Each shoulder of this robot may turn 170° either way and must then be stopped mechanically, where no finger can get in between. The fixed side is a ring of 110 mm diameter and 7 mm thickness. On its front face it offers two M4 threads on a 103 mm circle, 12° either side of forward, and two 5 mm pins that stand 3 mm proud, 43 mm ahead of the axis and 8 mm to each side.

The turning link's face passes 3.5 mm in front of the ring. It has an arc-shaped groove 8 mm wide and 4 mm deep at radius 38.5, closed at the back: its round ends are centred 171.3° either side of forward. A 62 mm hub turns inside, and the arm's neck sweeps just outside radius 61. The drive can push against the stop with 120 N m. Make 120 a year.

At radius 38.5, 120 N m becomes 3,120 N on whatever stands in the groove. I make that a Ø7 peg, 4 mm long, in one piece with its foot. The force acts about 2.2 mm from the foot, so the peg bends at roughly 200 MPa. 6061 would carry that with little to spare, so I mill the block from 7075-T6, which yields at about 500.

The foot is 3 mm thick and 38 wide, and leaves 0.5 mm to the turning face. Two countersunk M4 hold it flat, and the 5 mm pins take the push. Towards the hub it ends at radius 32, 1 mm clear.

At the outside the block hooks back over the ring's rim, with 0.2 mm of play, and ends at radius 60 to stay clear of the neck. The peg takes the motor's torque. It has no buffer for a blow at full speed. At 238° a second the 5 kg payload alone, 0.58 m from the axis, brings 14 J. The peg yields at about 300 N m, so a buffer, whose force builds up from nothing, would have to give nearly 4 mm at its radius, and nothing here does. At full speed the peg may break and let the shoulder turn on, so there the need for a mechanical stop is missed.

This block can't cure that. A range of 170° either way leaves 20°, or 13.4 mm at the peg's radius, for the peg, the wall between the groove's ends and a buffer on each side. The peg takes 7, and two travels of nearly 4 mm don't go into the other 6.4. If the peg itself slid, its spring would have to lie in the foot: all 3 cm³ of that, as a leaf spring stressed to 1,200 MPa along its whole length, would store under 4 J. A harder peg gives no travel, and only passes the blow on to the pins and the groove.

So the lead engineer has to choose: a buffer elsewhere in the joint, with at least that travel and more if the drive still pushes, for which ring and link must make room; or a top speed so low that a stop without a buffer survives it, which a test would have to find. I would take the buffer, which keeps the speed. Until one of the two is in place, the controller must be set, before the arm runs, to slow this joint to rest within its 170°, and a block that has been struck at speed must be replaced.

The model, in build123d:

```python
"""Stop block. It hooks round the ring's rim. Its foot reaches in between ring and turning link, where its peg meets the groove's ends just past the range.
The origin is on the joint's axis, 5 mm behind the ring's front face; x looks forward, and the peg points to -z, toward the turning link."""

import math
from types import SimpleNamespace
from build123d import *

FIT = 0.04  # half of it is the play of the pins' holes
LEAD = 0.4  # lead-in chamfer
CLEAR = {2: 2.4, 2.5: 2.9, 3: 3.4, 4: 4.5, 8: 9, 10: 11}
SUNK_HEAD = 2.24  # a countersunk head, in diameters
SINK = 0.1  # a countersunk head lies so far under the face
A90 = SimpleNamespace(
    name="90", d=90, length=87, bore=14, tube_d=16, shaft_bore=17, rated=60, peak=120, gear=20, motor=0.8,
    out_d=64, out_pcd=52, out_screw=4, out_thread=9, out_angles=[22.5 + 45 * k for k in range(8)], out_pilot=36, dowel=3, dowel_angle=0,
    pilot=70, case_pcd=83, case_screw=3, case_count=8, case_length=40, rear_length=40, tie_count=4, tie_length=25,
    race_end=14, cup_d=51, gear_end=25, flange_end=37.5, body_d=76, stator_d=68, rotor_d=42, stack=13, end_turn=3.5, wave_w=6, case_seat=5.5, case_flange=8,
    bearing=(20, 27, 4), bearing_name="6704", front=(25, 32, 4), front_name="6705", seal_d=25, bell_seal=(24, 30), idler=(17, 26, 5), idler_name="6803", spigot_bore=14,
    washer=(4, 0.25), bell_gap=1, stack_gap=4, wall_gap=1, sill_drop=4, board="large", grams=dict(outer=235, inner=215, spline=150, cup=22, wave=55, stator=170, rotor=60))
CASE_FACE = 2  # height of the ring's back face
MOUNT_D = 110
MOUNT_T = 7
MOUNT_PCD = 103
STOP_R, STOP_FOOT, STOP_W, STOP_ANGLES = 60, 3, 38, (-12, 12)
STOP_DOWELS = [(43, y) for y in (-8, 8)]
PEG_D = 7
PEG_R = 38.5
PEG_LONG = 4
TOP = Plane.XY
CUT, KEEP = Mode.SUBTRACT, Mode.INTERSECT
FAR = 300
HOLE_TABLE = []


def polar(r, angle):
    return r * math.cos(math.radians(angle)), r * math.sin(math.radians(angle))


def circle_of(pcd, angles):
    return [polar(pcd / 2, angle) for angle in angles]


def broken(profile):
    """A profile of (r, z) corners; a third number is that corner's chamfer."""
    points = []
    for k, corner in enumerate(profile):
        for other in (profile[k - 1], profile[(k + 1) % len(profile)]) if len(corner) > 2 else (None,):
            share = corner[2] / math.dist(corner[:2], other[:2]) if other else 0
            points.append(tuple(corner[i] + (other[i] - corner[i]) * share if other else corner[i] for i in (0, 1)))
    return points


def half_section(profile, plane=TOP):
    """The sketch of a turned piece, beside the plane's z axis."""
    return Face(Wire.make_polygon([plane.from_local_coords((r, 0, z)) for r, z in broken(profile)]))


def turned(profile, plane=TOP):
    return Solid.revolve(half_section(profile, plane), 360, Axis(plane.origin, plane.z_dir))


def belt(wheels):
    """An outline that runs anticlockwise round (x, y, r) wheels; a negative r is a hollow, none a sharp corner."""
    wheels = [(Vector(w[0], w[1]), w[2] if len(w) > 2 else 0) for w in wheels]
    spans = []
    for (p, r), (q, s) in zip(wheels, wheels[1:] + wheels[:1]):
        heading = math.atan2(q.Y - p.Y, q.X - p.X) + math.asin((r - s) / (q - p).length)
        right = Vector(math.sin(heading), -math.cos(heading))
        spans.append((p + right * r, q + right * s, Vector(math.cos(heading), math.sin(heading))))
    edges = []
    for (a, b, way), (c, _, _) in zip(spans, spans[1:] + spans[:1]):
        edges.append(Edge.make_line(a, b))
        if (c - b).length > 1e-6:
            edges.append(Edge.make_tangent_arc(b, way, c))
    return Face(Wire(edges))


def oblong(x0, x1, y0, y1, r=0):
    return belt([(x0 + r, y0 + r, r), (x1 - r, y0 + r, r), (x1 - r, y1 - r, r), (x0 + r, y1 - r, r)])


def disc(d, at=(0, 0)):
    return Face(Wire.make_circle(d / 2, Plane(origin=(*at, 0))))


def prism(sketch, plane, low, high):
    low, high = sorted((low, high))
    return Solid.extrude(plane.offset(low) * sketch.faces()[0], plane.z_dir * (high - low))


def block(x0, x1, y0, y1, z0, z1):
    return prism(oblong(*sorted((x0, x1)), *sorted((y0, y1))), TOP, z0, z1)


def facing(plane, height, points, side=1):
    """Places for holes and screws at points of a plane; their z looks out of the face, to that side."""
    return [Plane(plane.from_local_coords((*p, height)), plane.x_dir, plane.z_dir * side).location for p in points]


def hole(d, depth):
    """A through hole below z = 0. At a thread's major diameter it is tapped; a size in hundredths is reamed."""
    return SimpleNamespace(kind="through", d=d, depth=depth, profile=[(0, 0), (d / 2, 0), (d / 2, -depth), (0, -depth)])


def countersunk(d, depth, above=1.5):
    """For a countersunk screw whose top is z = 0; the cone runs on so far above it."""
    r, shank = SUNK_HEAD * d / 2, CLEAR[d] / 2
    return SimpleNamespace(kind="countersunk", d=2 * shank, depth=depth, head=2 * r, above=above,
                           profile=[(0, above), (r + above, above), (shank, shank - r), (shank, -depth), (0, -depth)])


def drill(feature, places):
    """Takes the hole out of the piece in hand at each place, and notes it in the hole table."""
    HOLE_TABLE.extend((feature, place) for place in places)
    tool = turned(feature.profile)
    add([place * tool for place in places], mode=CUT)


def stop_screws():
    return facing(TOP, CASE_FACE - MOUNT_T - STOP_FOOT + SINK, circle_of(MOUNT_PCD, STOP_ANGLES), -1)


seat = CASE_FACE - MOUNT_T
sole = seat - STOP_FOOT
with BuildPart() as stop:
    extrude(TOP.offset(CASE_FACE) * disc(2 * STOP_R).cut(disc(A90.out_d)), STOP_FOOT + MOUNT_T, dir=(0, 0, -1))
    add(block(0, FAR, -STOP_W / 2, STOP_W / 2, -FAR, FAR), mode=KEEP)
    add(prism(disc(MOUNT_D + 0.4), TOP, seat, CASE_FACE), mode=CUT)
    add(Pos(PEG_R, 0) * turned([(0, sole), (PEG_D / 2, sole), (PEG_D / 2, sole - PEG_LONG, LEAD), (0, sole - PEG_LONG)]))
    drill(countersunk(4, STOP_FOOT), stop_screws())
    drill(hole(5 + FIT / 2, STOP_FOOT), facing(TOP, sole, STOP_DOWELS, -1))

result = stop.part
```
